This is the upper plate of a robot's curved squeegee, 300 a year. Datum: the floor under the drive axle, x right, y forward. Its top lies at z = 45. It covers two upright rubber blades: the rear one has its outer face on a 720 mm radius about y = 372, the front one on 817 mm about y = 520. Curved steel walls are welded below it. Weld nuts with 10.5 mm collars go at (±102, -315) and (±332, -246), a 40 mm suction spigot with a 34 mm bore at (0, -322), and 28 mm roller posts with M10 screws at (±433, -176). A support wheel, 36 mm across and 16 wide, turns at y = -376 between 4 mm lugs 17 mm apart; its axle can be set up to z = 25. About 150 N presses the squeegee onto dirty, wet floors.

The blades fix the two long edges, so the plate becomes a crescent. It is 51 mm deep in the middle and is cut off at a span of 936 mm. Type 304 stands the dirty water under its coating, and 4 mm welds well to the curved walls, which give the beam its stiffness.

At the ends the crescent is only about 25 mm deep, so 19 mm radius lobes surround the roller posts. Behind the middle a tongue 35 mm wide carries the wheel's lugs. With its axle at the top setting the wheel reaches z = 43, above the plate's underside at 41. The tongue is therefore slotted 17 mm wide and open to the rear.

Everything is flat, so one laser cut gives outline and holes. The piece is too long for the tumbler: its outline and the spigot's opening are brushed by hand to a 0.3 mm break, since people grip it.

CAD program (CadQuery, mm):

```python
"""Beam top."""

import math
import cadquery as cq

SIDES = (-1, 1)
EDGE_BREAK = 0.3  # on long sheet pieces that a hand meets, and in their large openings

SUCTION_BORE = 38
STEEL = 4
BLADE_R = 720
BLADE_Y = -348
FRONT_R = 820
FRONT_Y = -300
FRONT_T = 3
BLADE_CENTRE, FRONT_CENTRE = BLADE_Y + BLADE_R, FRONT_Y + FRONT_R
BEAM_Z = 45
BEAM_SPAN = 936
CLAMP_BEARING = math.radians(23.4)
CLAMP_REACH = 15
STRAP_CLAMPS = [
    (
        s * (FRONT_R + CLAMP_REACH) * math.sin(CLAMP_BEARING),
        FRONT_CENTRE - (FRONT_R + CLAMP_REACH) * math.cos(CLAMP_BEARING),
    )
    for s in SIDES
]
BEAM_STUDS = [(s * 102, -315) for s in SIDES]
WELD_NUT_HOLE = 10.5  # for the collar of a DIN 929 M8 weld nut
SPIGOT = (0, -322)  # for 38 mm suction hose, stretched by 5%
ROLLERS = [(s * 433, -176) for s in SIDES]
TAIL_Y = -376
TAIL_W = 16


def sheet_plane():
    return cq.Workplane("XY", origin=(0, 0, BEAM_Z))


def break_edges(plate):
    """Chamfers the outlines of both skins of a plate."""
    return plate.faces("|Z").edges().chamfer(EDGE_BREAK)


# the beam lies within the blade's arc, outside the front's arc and within the span
blade = break_edges(sheet_plane().moveTo(0, BLADE_CENTRE).circle(BLADE_R).extrude(-STEEL))
front = break_edges(
    sheet_plane()
    .pushPoints([(0, FRONT_CENTRE)])
    .circle(FRONT_R + 100)
    .circle(FRONT_R - FRONT_T)
    .extrude(-STEEL)
)
span = break_edges(sheet_plane().rect(BEAM_SPAN, -2 * BLADE_Y + 10).extrude(-STEEL))

roller = break_edges(sheet_plane().moveTo(*ROLLERS[1]).circle(19).extrude(-STEEL))

tail_slot = (
    sheet_plane()
    .moveTo(0, TAIL_Y - 4)
    .rect(TAIL_W + 1, 32)
    .extrude(-STEEL)
    .edges("|Z")
    .fillet(1)
)
tail = break_edges(
    sheet_plane()
    .moveTo(0, (BLADE_Y + TAIL_Y) / 2 - 3)
    .rect(TAIL_W + 19, BLADE_Y - TAIL_Y + 20)
    .extrude(-STEEL)
    .edges("|Z")
    .fillet(5)
    .cut(tail_slot)
)

sheet = (
    span.intersect(blade)
    .intersect(front)
    .union(roller)
    .union(roller.mirror("YZ"))
    .union(tail)
)

result = (
    sheet.pushPoints([SPIGOT])
    .hole(SUCTION_BORE - 4)
    .edges("%CIRCLE")
    .filter(lambda e: abs(e.radius() - (SUCTION_BORE - 4) / 2) < 0.01)
    .chamfer(EDGE_BREAK)
    .pushPoints(BEAM_STUDS + STRAP_CLAMPS)
    .hole(WELD_NUT_HOLE)
    .pushPoints(ROLLERS)
    .hole(11)
)
```
